Design the turning outer cup of a mower's rear hub motor. It holds the magnet ring, runs on the outboard bearing and carries the wheel.

- Datum: wheel axis, with z = 0 at the joint to the inboard cover, positive outboard.
- Magnet ring: steel-backed, 121.94 mm outside, z = 10 to 32, bonded in.
- Stator: stands still on the axle inside the ring. Its windings reach z = 35.5, between radii of 42 and 51 mm.
- Bearing: 28 mm outside, 8 mm wide, from z = 32.2. Its outer ring turns with the cup.
- The fixed axle ends at z = 40.
- Inboard cover: a 121.94 mm spigot, 5 mm deep, with an O-ring at z = 2.4. It has six 4.5 mm holes on a 67.5 mm radius.
- Wheel rim: bears at z = 44, with six holes on the same places. It leaves a radius of 80 mm at the screws, and 65 mm between them.
- Loads: 12 N m peak torque, and 155 N on the bearing with bumps.
- Hosed down with water jets; 40,000 needed a year.

Since the magnet ring brings its own steel back, the cup needn't carry flux and can be aluminium. A380 is die-cast at this volume, then turned only where things fit.

- The bore is 122 mm, down to a shoulder at z = 32 that sets the ring's depth. Its mouth also takes the cover's spigot and O-ring.
- The bearing seat is 27.98 mm. The outer ring turns under load, so it is pressed in.
- The outboard end is closed, which saves a second seal.
- Six lobes run the full 44 mm along the outside. Each is tapped M4 from both ends, 11.5 mm deep, so one set of lobes holds the cover and the rim. At 12 N m each screw place passes 12 / 0.0675 / 6 = 30 N.
- The wall round the bore tapers from 3.7 to 3.2 mm and the lobes have 0.7° of draft, so the cup leaves the die without side actions.

CAD program (CadQuery, mm):

```python
"""Rear hub shell."""

import math
import cadquery as cq

BEARING_FIT = 0.02

REAR_STATOR = 110
MAGNET_RING = 6
STACK_END = 32
HUB_FLOAT = 0.2
SHELL_END, SHELL_LOBES, LOBE_D, LOBE_OUT, LOBE_DRAFT, HUB_SCREWS = 41, 44, 8, 6.5, 0.7, 6
HUB_THREAD = 11.5
OUTER_BEARING = (12, 28, 8)


def lean(height, draft):
    return height * math.tan(math.radians(draft))


def outline(points):
    """A sketch from corners (u, v) or (u, v, radius)."""
    corners = [p[:2] for p in points]
    sketch = cq.Sketch().polygon(corners + corners[:1])
    for u, v, radius in (p for p in points if len(p) > 2):
        sketch = sketch.reset().vertices(cq.selectors.NearestToPointSelector((u, v, 0))).fillet(radius)
    return sketch.reset()


def holes(d, start, depth):
    """A hole along each of the six lobes."""
    return (
        cq.Workplane("XY", origin=(0, 0, start))
        .polarArray(bore + LOBE_OUT, 30, 360, HUB_SCREWS)
        .circle(d / 2)
        .extrude(depth)
    )


bore, seat, floor = REAR_STATOR / 2 + MAGNET_RING, (OUTER_BEARING[1] - BEARING_FIT) / 2, STACK_END + OUTER_BEARING[2] + HUB_FLOAT
wall = [(bore + 3.7, 0), (bore + 3, SHELL_END, 3), (seat + 3.3, SHELL_END, 1), (seat + 3, SHELL_LOBES - 0.5, 1), (0, SHELL_LOBES - 0.5), (0, floor + 0.6), (seat - 2.6, floor + 0.6)]
bores = [(seat - 2.4, floor), (seat, floor), (seat, STACK_END + 0.5), (seat + 0.5, STACK_END), (seat + 3, STACK_END, 1), (seat + 3.4, SHELL_END - 3, 1.5),
         (bore - 1.8, SHELL_END - 3, 1.5), (bore - 1.5, STACK_END), (bore, STACK_END), (bore, 1), (bore + 0.5, 0)]
shell = cq.Workplane("XZ").placeSketch(outline(wall + bores)).revolve(360, (0, 0, 0), (0, 1, 0))

# The six lobes along the hub shell, for its screws
r, root, foot = LOBE_D / 2 + lean(SHELL_LOBES, LOBE_DRAFT), bore + 1, bore + LOBE_OUT
lobe = (
    cq.Workplane("XY")
    .placeSketch(outline([(root, -r), (foot + r, -r, r - 0.1), (foot + r, r, r - 0.1), (root, r)]))
    .extrude(SHELL_LOBES, taper=LOBE_DRAFT)
)
for k in range(HUB_SCREWS):
    shell = shell.union(lobe.rotate((0, 0, 0), (0, 0, 1), 30 + k * 360 / HUB_SCREWS))

result = (
    shell
    .cut(holes(4, 0, HUB_THREAD))
    .cut(holes(4, SHELL_LOBES - HUB_THREAD, HUB_THREAD))
    .cut(holes(3.3, 0, SHELL_LOBES))
)
```
